Design the outer part of a prosthetic finger, from its middle joint to its soft tip. With the joint axis as datum and x along the finger, a metal tang 9.8 mm wide and 4.4 mm high reaches from x 6.6 to 14.6 mm; a spring leg lies loose in a slot in its side and must be kept there. The neighbouring segment ends round the joint in a 6.2 mm radius, 14 mm wide, and this part swings past it by 86 degrees. The silicone tip, 12 x 10.6 mm, sits at x 31.2 mm, 3.8 mm toward the palm, tilted 25 degrees that way; its cavity is 8.5 mm deep, 6 x 4.6 mm at the mouth and 1.2 mm wider all round halfway in. The tip carries up to 15 N. Sweat and knocks are normal, and 400 are needed a year.

A curved body with an undercut peg would need a costly mould for 400 a year, so I print it in PA12 powder, on its side, and paint it.

It is one solid piece with a fixed bend of 25 degrees, which brings the tip to its seat without another joint. It starts at x 6.6 mm, 0.4 mm clear of the neighbour's round end, 13.8 mm wide there, and tapers to the tip's 12 x 10.6 mm.

The tang is bonded into a mortise with 0.15 mm of glue room. Its mouth flares, to clear the fillets at the tang's root. Side walls of up to 1.8 mm cover the slot and shut the spring leg in. 15 N at the tip is about 0.56 N m at the mouth, light work for this section.

The peg fills the tip's cavity, and its 1.2 mm barb all round holds the silicone, which can be pulled off and replaced.

The model, in FreeCAD:

```python
"""Outer segment."""

import math
import FreeCAD as App
import Part
from FreeCAD import Vector

OUTER_L = {"index": 44, "middle": 47, "ring": 44, "little": 36}
TONGUE_W = 9.8
SHOULDER_X = 6.6
FIXED_BEND = 25
LAST_L = 22
TANG_END, TANG_H, TANG_R, BOND = 14.6, 4.4, 1.6, 0.15
TIP_L, TIP_W, TIP_H = 13, 12, 10.6
CORE_L = 8.5
FINGER_CORE = (4.6, 6)
BARB = 1.2


def pos(x):
    return App.Placement(Vector(x, 0, 0), App.Rotation())


def turn(angle):
    return App.Placement(Vector(0, 0, 0), App.Rotation(Vector(0, 1, 0), angle))


def spline(points, first, last):
    """A cubic spline through points at the parameters 0, 1, 2 and so on, with first and last as its end derivatives."""
    n = len(points) - 1
    poles = [points[0], points[0] + first * (1 / 3), *points[1:-1], points[-1] - last * (1 / 3), points[-1]]
    ratios = [0.0, 0.0]
    for j in range(2, n + 1):
        before = 1 / 4 if j == 2 else 1 / 6
        after = 1 / 4 if j == n else 1 / 6
        pivot = 1 - before - after - before * ratios[j - 1]
        poles[j] = (poles[j] - poles[j - 1] * before) * (1 / pivot)
        ratios.append(after / pivot)
    for j in range(n, 1, -1):
        poles[j] = poles[j] - poles[j + 1] * ratios[j]
    curve = Part.BSplineCurve()
    curve.buildFromPolesMultsKnots(poles, [4] + [1] * (n - 1) + [4], [float(k) for k in range(n + 1)], False, 3)
    return curve


def section(half, high, n):
    """The outline across X: half its width and half its height. n: 2 an ellipse, 3 full, 6 nearly square."""
    edges = []
    for z in (high, -high):
        fine = []
        for k in range(401):
            t = k * math.pi / 400
            rise = math.sin(t) ** (2 / n) if 0 < k < 400 else 0
            fine.append(Vector(0, half * math.copysign(abs(math.cos(t)) ** (2 / n), math.cos(t)), z * rise))
        run = [0.0]
        for a, b in zip(fine, fine[1:]):
            run.append(run[-1] + (b - a).Length)
        points = [fine[0]]
        for k in range(1, 12):
            s = run[-1] * k / 12
            i = sum(r <= s for r in run) - 1
            points.append(fine[i] + (fine[i + 1] - fine[i]) * ((s - run[i]) / (run[i + 1] - run[i])))
        points.append(fine[-1])
        way = Vector(0, 0, math.copysign(run[-1] / 12, z))
        edges.append(spline(points, way, way * -1).toShape())
    return Part.Wire(edges)


def bent(stations, n):
    """A smooth solid that bends in the XZ plane, through sections given by their place, half height and half width."""
    wires = []
    for place, high, half in stations:
        wire = section(half, high, n)
        wire.Placement = place
        wires.append(wire)
    return Part.makeLoft(wires, True, False, False, 8)


ALONG_X = turn(90)


def rounded_rectangle(width, height, radius, z):
    x, y = width / 2 - radius, height / 2 - radius
    centres = [(x, y), (-x, y), (-x, -y), (x, -y)]
    arcs = [Part.makeCircle(radius, Vector(u, v, z), Vector(0, 0, 1), 90 * i, 90 * i + 90)
            for i, (u, v) in enumerate(centres)]
    edges = []
    for arc, following in zip(arcs, arcs[1:] + arcs[:1]):
        edges += [arc, Part.makeLine(arc.Vertexes[-1].Point, following.Vertexes[0].Point)]
    return Part.Wire(edges)


def tip_core(high, wide):
    """The keyed peg under a tip, along z, barbed all round."""
    wires = [rounded_rectangle(high + 2 * more, wide + 2 * more, 1.8 + more, z)
             for z, more in ((-1, 0), (4.4, 0), (4.5, BARB), (5.4, BARB), (CORE_L, -0.6))]
    return Part.makeLoft(wires, True, True)


def tip_seat(length):
    return pos(length - LAST_L + 1) * turn(FIXED_BEND) * pos(LAST_L - TIP_L) * ALONG_X


length = OUTER_L["index"]

knee = pos(length - LAST_L + 1)
places = [(pos(SHOULDER_X), 6.2, 6.9),
          (pos((SHOULDER_X + knee.Base.x) / 2), 5.9, 6.5),
          (knee * turn(FIXED_BEND / 2), 6.1, 6.6),
          (tip_seat(length) * ALONG_X.inverse(), TIP_H / 2, TIP_W / 2)]
mortise = [(SHOULDER_X, -TANG_H / 2 - TANG_R), (SHOULDER_X + TANG_R, -TANG_H / 2 - BOND), (TANG_END + 0.4, -TANG_H / 2 - BOND)]

piece = bent(places, 2.6)
core = tip_core(*FINGER_CORE).transformed(tip_seat(length).toMatrix())
piece = piece.fuse(core).removeSplitter()

side = TONGUE_W / 2 + BOND
corners = [Vector(x, -side, z) for x, z in mortise + [(x, -z) for x, z in mortise[::-1]]]
pocket = Part.Face(Part.makePolygon(corners + corners[:1])).extrude(Vector(0, 2 * side, 0))

result = piece.cut(pocket).removeSplitter()
Part.show(result)
```
